- Carries one row of magnets on a servo motor's shaft and closes their magnetic circuit. Two sit end to end on each shaft, turned 7.5° apart.
- Shaft seat: 20.04 mm, ground steel, plain, without a key.
- Magnets: eight, equally spaced, flat underneath, 12.5 wide, 20 long and 3.2 thick at the middle. They are glued on.
- Room: the magnets' outside must lie on 39.4 mm; a bandage and the air gap follow.
- Torque: 5.7 N m peak for both cores together, in both directions, at up to 3500 rpm.
- 600 a year.

The core must conduct flux and give eight true flats, so it is solid free-cutting steel. The flats are milled on a slug, which is then bored, reamed and parted off.

Magnets 3.2 mm thick under a 39.4 mm circle put the flats 33 mm apart. Each flat is 13.7 mm wide and leaves 0.6 mm beside the magnet for glue. The core is 20 mm long, as the magnets are.

A 20 mm bore gives 0.04 mm of press on the shaft. That is about 130 MPa of pressure, and with friction of 0.12 it holds some 190 N m. The torque needs far less, but a bore 0.02 mm large still leaves half the grip, so no key is needed. More press would be wrong: the stress at the bore is already about 365 MPa, close to the yield of drawn bar. Chamfers of 0.5 mm at both ends guide the core on.

CAD program (CadQuery, mm):

```python
"""Rotor core."""

import math

import cadquery as cq

LEAD_IN = 0.5
LAMINATIONS = 80
LAMINATION_T = 0.5
STACK_L = LAMINATIONS * LAMINATION_T
POLES = 8
ROTOR_SEAT_D = 20
ROW_L, CORE_AF = STACK_L / 2, 33


core = (
    cq.Workplane("XY")
    .polygon(POLES, CORE_AF / math.cos(math.pi / POLES))
    .circle(ROTOR_SEAT_D / 2)
    .extrude(ROW_L)
    .edges("%CIRCLE")
    .chamfer(LEAD_IN)
    .rotate((0, 0, 0), (0, 0, 1), 180 / POLES)
)

result = core
```
